A small circuit board, 120 × 70 mm, rides on a robot's forearm and needs a housing against knocks and falling fibre. There is room for 400 mm across, 120 high and 130 deep, under a sheet floor. The board stands on 10 mm spacers with M3 studs, 3 mm long, at ±54 and ±29 mm from the middle of the housing's back. Cables come through the back on both sides of the board, 120 mm from the middle, in rubber bushes for 56 mm holes. Two flat end sheets, 3 mm thick, will be welded on above and below, and a flat door closes the front with four M6 screws that are often undone. Ten a year.

For ten a year a folded sheet beats anything that needs tooling. One strip of 3 mm S235, bent four times, makes back, sides and two front lips. It is 370 mm wide and 104 mm high, or 110 with the end sheets on, so it fits the room with some to spare.

The width comes from the ports: with their centres 120 mm out, the 56 mm holes stay 32 mm clear of the board and leave room for the cables to turn. The lips reach in 30 mm, which leaves an opening 310 mm wide for the hand.

Threads in 3 mm sheet wear out if a door is often undone, so the lips have holes for pressed M6 nuts at ±166 and ±25 mm. The spacers are never moved, and their M3 threads are cut straight into the back. Powder coating follows the welding.

The part in CadQuery (millimetres):

```python
"""Arm box."""

import cadquery as cq

CLINCH = {6: (8.7, 11, 4)}  # self-clinching nuts: hole, body, height

SHEET = 3
ARM_BOX = (370, 110, 110)  # a sheet enclosure: x across, y up, z from its back to its door
CASE_LIP, SMALL_PORT_D, ARM_BOX_PORT_X = 30, 56, 120
BOARD_BOLT_D = 3

w, h, depth = ARM_BOX
length = h - 2 * SHEET
front = depth - SHEET
bend_radius = 1.5 * SHEET

# Back, sides and the lips that the door is screwed to.
inside = (
    cq.Workplane("XY", origin=(0, 0, SHEET))
    .box(w - 2 * SHEET, length, front - 2 * SHEET, centered=(True, True, False))
    .edges("|Y")
    .fillet(bend_radius)
)
opening = cq.Workplane("XY", origin=(0, 0, depth / 2)).box(
    w - 2 * CASE_LIP, length, depth / 2, centered=(True, True, False)
)
box = (
    cq.Workplane("XY")
    .box(w, length, front, centered=(True, True, False))
    .edges("|Y")
    .fillet(bend_radius + SHEET)
    .cut(inside)
    .cut(opening)
)

door_holes = (
    cq.Workplane("XY", origin=(0, 0, front))
    .rarray(w - 2 * 19, h - 2 * 30, 2, 2)
    .circle(CLINCH[6][0] / 2)
    .extrude(-SHEET)
)
ports = (
    cq.Workplane("XY")
    .pushPoints([(-ARM_BOX_PORT_X, 0), (ARM_BOX_PORT_X, 0)])
    .circle(SMALL_PORT_D / 2)
    .extrude(SHEET)
)
board_holes = (
    cq.Workplane("XY")
    .rarray(2 * 54, 2 * 29, 2, 2)
    .circle(BOARD_BOLT_D / 2)
    .extrude(SHEET)
)

result = box.cut(door_holes).cut(ports).cut(board_holes)
```
